This is the outer skin of a water-cooled vacuum tube that receives hot silicon ingots. Datum: the skin's lower end, z = 0, on the tube's axis; angles from +x.

- Inner wall 412 outside; guide rings on it reach 460, each open over 20°.
- End rings at z 0 and 5,540, 510 and 550 across; the skin joins both, watertight.
- Branches pass through, sealed all round: 280 across at -90°, z 350; 200 at 180°, z 5,175; 57 at 40°, z 175 and 395.
- Water sockets, 33 across, at 70°, z 50 and 5,490.
- Water at up to 4 bar between the skins.
- Three brackets, 160 high, are fixed to the skin at 137°, z 845, 2,145 and 3,445. Together they carry about 2 t.
- Factory air outside.
- 200 a year.

Water at 4 bar is the main load, and the guide rings set the smallest bore. I make the skin 470 mm outside with a 4 mm wall. The bore of 462 mm slides over the guide rings with 1 mm all round. Not all the water follows the rings: the gap has about 1,370 mm² against 1,910 mm² in a ring's opening, so some 40% slips straight past and the sweep round the inner wall is that much weaker. Away from the openings the hoop stress is 0.4 MPa x 231 / 4 = 23 MPa.

Flat, the skin measures about 1,464 x 5,540 mm. That comes out of one 1,500 x 6,000 sheet, so there is a single lengthwise seam and no seam round the tube. It is cut by laser, rolled and welded. The seam's root is then made flush inside, as it could otherwise fill the 1 mm and jam on the guide rings. The six ports are bored afterwards, so that rolling does not pull them oval.

It sees only water and air, so 304L will do. The sheet's bending beside the brackets is not covered by the hoop figure and should be measured under load.

The model, in CadQuery:

```python
"""Tube jacket."""

import cadquery as cq

TUBE_Z = 5000  # valve to receiving tube
TUBE_TOP = 10595
KF = {25: (40, 26.2, 28, 24), 50: (75, 52.2, 57, 50)}  # ISO 2861: outside, recess, tube, bore


def grid(us, vs):
    return [(u, v) for u in us for v in vs]


NIPPLE_D = 33
NIPPLE_EDGE = 50  # water goes in low and out high, at the back
TUBE_D = 470
TUBE_JACKET = 4
TUBE_FOOT_T = 25
TUBE_HEAD_T = 30
BARREL_Z = TUBE_Z + TUBE_FOOT_T
BARREL_H = TUBE_TOP - TUBE_HEAD_T - BARREL_Z
HATCH_Z = 5375
HATCH_NOZZLE = 280
SIGHT_Z = 10200
SIGHT_NOZZLE = 200
TUBE_NIPPLE_ANGLE = 70
TUBE_PORTS = grid([40], (5200, 5420))  # angle and height of its gauge and its pump valve


def rolled_shell(outside, wall, height, *ports):
    """Ports are (diameter, angle, z)."""
    shell = cq.Workplane("XY").circle(outside / 2).circle(outside / 2 - wall).extrude(height)
    for d, angle, z in ports:
        port = cq.Workplane("YZ", origin=(0, 0, z)).circle(d / 2).extrude(outside)
        shell = shell.cut(port.rotate((0, 0, 0), (0, 0, 1), angle))
    return shell


def water_ports(height, angle):
    return [(NIPPLE_D, angle, z) for z in (NIPPLE_EDGE, height - NIPPLE_EDGE)]


def tube_ports():
    return [(HATCH_NOZZLE, -90, HATCH_Z - BARREL_Z), (SIGHT_NOZZLE, 180, SIGHT_Z - BARREL_Z),
            *[(KF[50][2], angle, z - BARREL_Z) for angle, z in TUBE_PORTS]]


result = rolled_shell(TUBE_D, TUBE_JACKET, BARREL_H, *tube_ports(), *water_ports(BARREL_H, TUBE_NIPPLE_ANGLE))
```
